Cladding for one quarter of a tower's electrical column; four alike close it. Heights are from the base plate, distances from the tower's axis.

- Posts stand on both diagonals: outer face at 160 mm, 30 mm wide, slotted up the middle for M6 nuts. Neighbouring quarters share a post, yet each must come off alone.
- M8 handle studs clamp the cladding's edges at 770, 942 and 1,114 mm on three posts; on the fourth, M6 screws with 18 mm washers do so at the same heights.
- The deck is at 1,222 mm.
- Gear inside reaches 150 mm out. Behind one quarter, from 1,071 mm up, the drive motor reaches 155 mm, and 160 mm at the end of its slide. Turning tubes outside begin at 179 mm.
- Technicians must withdraw rail gear (139 to 229 mm), two ballasts 105 mm wide (329 to 579 and 669 to 919 mm) and a thermostat (924 to 956 mm).
- A separate hatch closes the access, on M4 screws 45 mm each side of centre at 109, 624 and 984 mm.
- It needs an M5 earth point.
- 400 a year.

Between a motor that can slide out to 160 mm and tubes at 179 mm there is room for a sheet and little else. I use 1.21 mm 5052, laser cut, with two 45° bends. The flat middle lies at 161 mm, 6 mm clear of the motor at work and just under 1 mm clear at the end of its slide, and the flanges lie on the posts.

Two quarters meet over one slot, so their edges interleave. Each skin has two 24 mm tabs per side that reach over the slot, and 26.4 mm notches for its neighbour's tabs. The left tabs sit 30 mm higher than the right ones, so all four skins are the same piece and each has its own screws. Half-round notches in the edges fit the handle studs.

Two openings 112 mm wide pass the ballasts, with a 40 mm bridge between them that carries the hatch's middle nuts. Six 5.4 mm holes take clinch nuts, and one hole near the foot takes the earth stud. The skin is 1,221 mm high, 1 mm short of the deck, and polished.

CAD program (build123d, mm):

```python
"""Column skin. A quarter of the column; it stands on the base plate, and its own four tabs are screwed to two uprights.

The solid's z = 0 is the base plate's upper face; the heights among the constants are from the floor, 85.7 mm lower.
"""

import math
from build123d import *

PLATE = 12.7  # base plate and top deck
CLEAR = {3: 3.4, 4: 4.5, 5: 5.5, 6: 6.6, 8: 9}  # clearance holes
BASE_Z = 73
BASE_TOP = BASE_Z + PLATE
UPRIGHT_R = 145
UPRIGHT = 30
COLUMN_FACE = UPRIGHT_R + UPRIGHT / 2
SKIN_BEND = 2
SKIN_T = 1.21
SKIN_H = 1221
SKIN_EDGE = 0.6
SKIN_NOTCH = 8.6
SKIN_TABS, SKIN_TAB, SKIN_TAB_STEP = [300, 1114], 24, 15  # at each height two skins' tabs lie over the slot, one above the other
SKIN_MIDDLE, SKIN_STUD_Z = 161, 110  # the flat inner face behind the turning tubes, and its earth stud
SKIN_HALF = COLUMN_FACE * 2**0.5 - SKIN_MIDDLE
SKIN_FLANGE = SKIN_MIDDLE * 2**0.5 - COLUMN_FACE  # from the corner to an upright's slot
SERVICE_W, SERVICE_SPANS, SERVICE_CORNER = 112, [(205, 690), (730, 1060)], 6  # two openings in each skin, before rail gear, ballasts and thermostat
HATCH_SCREWS = [(y, z) for y in (-45, 45) for z in (195, 710, 1070)]
CLINCH_HOLE = 5.4
HANDLE_Z = 1028
RUNGS = [-172, 0, 172]
RUNG_HEIGHTS = [HANDLE_Z + z for z in RUNGS]  # the rungs clamp the skins' edges; where there is no handle, screws do


def polar(r, angle, side=0):
    """The point at radius r on the ray at this angle, moved sideways to the left."""
    c, s = math.cos(math.radians(angle)), math.sin(math.radians(angle))
    return r * c - side * s, r * s + side * c


def skin_cutouts(s):
    """At the left (1) or right (-1) edge, about the upright's slot: the tabs' holes, room for the next skin's tabs, and half a hole for each rung."""
    with BuildSketch() as cutouts:
        with Locations(*[(0, z + s * SKIN_TAB_STEP) for z in SKIN_TABS]):
            Circle(CLEAR[6] / 2 + 0.5)
        with Locations(*[(0, z - s * SKIN_TAB_STEP) for z in SKIN_TABS]):
            RectangleRounded(SKIN_TAB + 4 * SKIN_EDGE, SKIN_TAB + 4 * SKIN_EDGE, 2)
        with Locations(*[(0, z) for z in RUNG_HEIGHTS]):
            Circle(SKIN_NOTCH / 2)
    return cutouts.sketch


def channel_section(face, half, flange):
    """A sheet whose inner face lies at x = face, with a flange turned 45 degrees inward on each side."""
    tip = Vector(face, half) + polar(flange, 135)
    side = [Vector(face, half), tip, tip + polar(SKIN_T, 45), Vector(face + SKIN_T, half + SKIN_T * math.tan(math.pi / 8))]
    with BuildSketch() as section:
        Polygon(*[(p.X, p.Y) for p in side[::-1]], *[(p.X, -p.Y) for p in side], align=None)
        inner, outer = section.vertices().group_by(Axis.X)[-2:]
        fillet(outer, SKIN_BEND + SKIN_T)
        fillet(inner, SKIN_BEND)
    return section.sketch


def service_openings():
    """About the middle of the skin's lower edge, with the holes for the hatch's nuts."""
    with BuildSketch() as openings:
        for low, high in SERVICE_SPANS:
            with Locations((0, (low + high) / 2 - BASE_TOP)):
                RectangleRounded(SERVICE_W, high - low, SERVICE_CORNER)
        with Locations(*[(y, z - BASE_TOP) for y, z in HATCH_SCREWS]):
            Circle(CLINCH_HOLE / 2)
    return openings.sketch


with BuildPart() as skin:
    extrude(channel_section(SKIN_MIDDLE, SKIN_HALF, SKIN_FLANGE - SKIN_EDGE), amount=SKIN_H, dir=(0, 0, 1))
    for s in (-1, 1):
        edge = Plane((*polar(COLUMN_FACE, 45 * s), -BASE_TOP), (*polar(1, 45 * s + 90), 0), (*polar(1, 45 * s), 0))
        with BuildSketch(edge):
            with Locations(*[(0, z + s * SKIN_TAB_STEP) for z in SKIN_TABS]):
                RectangleRounded(SKIN_TAB, SKIN_TAB, 2)
        extrude(amount=SKIN_T)
        with BuildSketch(edge):
            add(skin_cutouts(s))
        extrude(amount=SKIN_T, mode=Mode.SUBTRACT)
    with BuildSketch(Plane.YZ.offset(SKIN_MIDDLE)):
        add(service_openings())
        with Locations((0, SKIN_STUD_Z - BASE_TOP)):
            Circle(2.5)
    extrude(amount=SKIN_T, mode=Mode.SUBTRACT)

result = skin.part
```
